A snap-on cover on a food robot's first link must keep out a cleaning jet, though only six small plastic barbs hold it down. Its opening is egg-shaped: arcs of 57 and 32 mm radius, centres 54.5 mm apart, joined by tangents. Round it the link has a flat rebate 4 mm wide and 1.2 mm deep, the cover stops 0.8 mm above the link's seat, and its barbs pass up to 0.7 mm outside the opening's edge on their way in; we need 120 a year, and wash water reaches them.

Six plastic barbs can't press hard, so the seal has to be very soft. I use closed-cell silicone sponge, cut flat from self-adhesive sheet. The adhesive keeps it in the link when the cover comes off.

The space under the cover is 1.2 + 0.8 = 2 mm high. A 3 mm sheet is squeezed by a third, which takes up unevenness in cover and link.

The band is 3 mm wide and follows the egg from 0.8 to 3.8 mm outside the opening's edge. The inner figure clears the barbs by 0.1 mm, so they don't drag the gasket down. The outer one leaves 0.2 mm to the rebate's wall.

The model, in FreeCAD:

```python
"""Cap gasket 1. Closed-cell silicone sponge, squeezed from 3 to 2."""

import math
import FreeCAD as App
import Part
from FreeCAD import Vector

RADIUS = 63
RIM_SLANT = 20
EGG = (50, 32)
GASKET_T = 3
REBATE = (4, 1.2)
BARB = 0.7


def opening_ends():
    """The two round ends (x, y, radius) of the opening under the cap, in its seat's plane."""
    z, radius = EGG
    return (0, 1.5, RADIUS - 6), (0, -round(z / math.cos(math.radians(RIM_SLANT))), radius)


def opening(grow=0):
    (a, ra), (b, rb) = ((Vector(x, y, 0), r + grow) for x, y, r in opening_ends())
    way = (b - a).normalize()
    angle = math.degrees(math.acos((ra - rb) / (b - a).Length))
    left, right = (App.Rotation(Vector(0, 0, 1), side * angle).multVec(way) for side in (1, -1))
    return Part.Face(Part.Wire([
        Part.Arc(a + left * ra, a - way * ra, a + right * ra).toShape(),
        Part.LineSegment(a + right * ra, b + right * rb).toShape(),
        Part.Arc(b + right * rb, b + way * rb, b + left * rb).toShape(),
        Part.LineSegment(b + left * rb, a + left * ra).toShape(),
    ]))


thickness = Vector(0, 0, GASKET_T)
outside = opening(REBATE[0] - 0.2).extrude(thickness)
window = opening(BARB + 0.1).extrude(thickness)

result = outside.cut(window)
Part.show(result)
```
